Each arm of our drone plugs into a fixed socket in the body. Please design that socket: 900 a year, outdoors, often coupled.

Take x = 0 at its mouth, 317 mm from the body's centre, with the body toward −x. The rotor lifts 91 N at 483 mm outside the mouth; design for twice that.

The arm brings a 34 g6 pilot, 32 mm long, with a keyway for a 3 × 8 mm dowel at x = −15.5, on the +y side. A 33.5 × 1.5 mm O-ring rides at the pilot's root. An M44 × 1.5 nut covers x = 0 to −12. A connector behind the pilot is 33.9 mm across and ends at x = −40; its leads run on inward, and a nylon bush, pressed into a 31.75 mm bore at your inner end, keeps them off the edge.

The body skin, 41.8 mm inside, ends at x = −13. Its holes for four M3 screws lie at x = −24, 45° off the vertical. Two frame plates with faces 37 mm apart clamp you above and below with M4 bolts at x = −107 and −141. Frame tabs meet your sides, 20 mm off the axis, at x = −141.

The bending moment grows inward, so the frame end decides the tube. Just outside the outer bolt it is 91 × 0.583 = 53 N m. A shank of 34.5 mm outside and 31.75 mm inside has 1,140 mm³, which gives 47 MPa, or 93 MPa at double load. 6061-T6 yields near 275 MPa.

I turn it from thick tube, so the leads' bore is already there. The mouth is bored to 34 mm, 40 mm deep, for pilot and connector, with a 36.4 mm counterbore for the O-ring. Outside come the M44 thread and a 41.4 mm seat that leaves 0.2 mm of glue under the skin.

Two 40 mm lands stand at the frame bolts, milled to flats 37 mm apart. Their 6.4 mm cross holes take sleeves round the bolts, so that clamping cannot crush the tube. M3 threads hold skin and tabs, and a 2.98 mm hole grips the dowel.

The model, in CadQuery:

```python
"""Socket."""

import math
import cadquery as cq

SIDES = (-1, 1)
WALL = 1.6
BOND = 0.2
STUB_R = 22.5
FLATS = 37  # over the sockets' flats, and so between the ring plates
FRAME_BOLTS = (176, 210)  # from the centre, along each arm
CRUSH_HOLE = 6.4
JOINT_R = 317
THREAD_D = 44
THREAD_L = 12.5
PILOT_D = 34
SOCKET_L, SOCKET_BORE, SOCKET_DEEP = 148, 31.75, 40
SEAT_D, SEAT_L = 2 * (STUB_R - WALL - BOND), 29
NECK_D, NECK_L, SHANK_D, LAND_D, LAND_L = 37, 44, 34.5, 40, 8
SEAL_D = 36.4
SEAL_W = 2.4
DOWEL_X = -15.5
DOWEL_SEAT = 2.98
STUB_SCREW_X = -24
RADIAL_SCREWS = (45, 135, 225, 315)


def sin(degrees):
    return math.sin(math.radians(degrees))


def cos(degrees):
    return math.cos(math.radians(degrees))


def polar(r, degrees):
    return r * cos(degrees), r * sin(degrees)


def radial(x, r, angle):
    """A place on a round piece along x, facing outward."""
    return cq.Plane(origin=(x, *polar(r, angle)), xDir=(1, 0, 0), normal=(0, *polar(1, angle)))


LANDS = [r - JOINT_R for r in FRAME_BOLTS[::-1]]
SOCKET_OUTSIDE = [(0, THREAD_D / 2 - 1), (-1, THREAD_D / 2), (1.3 - THREAD_L, THREAD_D / 2), (-THREAD_L, SEAT_D / 2), (-SEAT_L, SEAT_D / 2),
                  (-SEAT_L - 3, NECK_D / 2), (-NECK_L, NECK_D / 2), (-NECK_L - 3, SHANK_D / 2),
                  *[p for x in LANDS for p in ((x + LAND_L / 2 + 3, SHANK_D / 2), (x + LAND_L / 2, LAND_D / 2), (x - LAND_L / 2, LAND_D / 2), (x - LAND_L / 2 - 3, SHANK_D / 2))]]
SOCKET_INSIDE = [(0, SEAL_D / 2 + 0.3), (-0.6, SEAL_D / 2), (-SEAL_W, SEAL_D / 2), (-SEAL_W, PILOT_D / 2 + 0.4), (-SEAL_W - 0.8, PILOT_D / 2),
                 (-SOCKET_DEEP, PILOT_D / 2), (-SOCKET_DEEP, SOCKET_BORE / 2)]
TAB_SCREWS = [radial(LANDS[1], LAND_D / 2, a) for a in (0, 180)]
DOWEL_PLACE = radial(DOWEL_X, SEAT_D / 2 - BOND, 0)  # its outer end

socket = (
    cq.Workplane("XY")
    .polyline([*SOCKET_OUTSIDE, (-SOCKET_L, SOCKET_BORE / 2), *SOCKET_INSIDE[::-1]])
    .close()
    .revolve(360, (0, 0, 0), (1, 0, 0))
)

# flats for the ring plates
flats = (
    cq.Workplane("XY")
    .pushPoints([(x, 0, s * (FLATS / 2 + 2)) for x in LANDS for s in SIDES])
    .box(2 * LAND_L, LAND_D, 4)
)
crush_holes = (
    cq.Workplane("XY")
    .pushPoints([(x, 0) for x in LANDS])
    .circle(CRUSH_HOLE / 2)
    .extrude(LAND_D, both=True)
)
socket = socket.cut(flats).cut(crush_holes)

for place in [*[radial(STUB_SCREW_X, SEAT_D / 2, a) for a in RADIAL_SCREWS], *TAB_SCREWS]:
    socket = socket.cut(cq.Workplane(place).circle(3 / 2).extrude(7, both=True))  # M3
socket = socket.cut(cq.Workplane(DOWEL_PLACE).circle(DOWEL_SEAT / 2).extrude(7, both=True))

result = socket
```
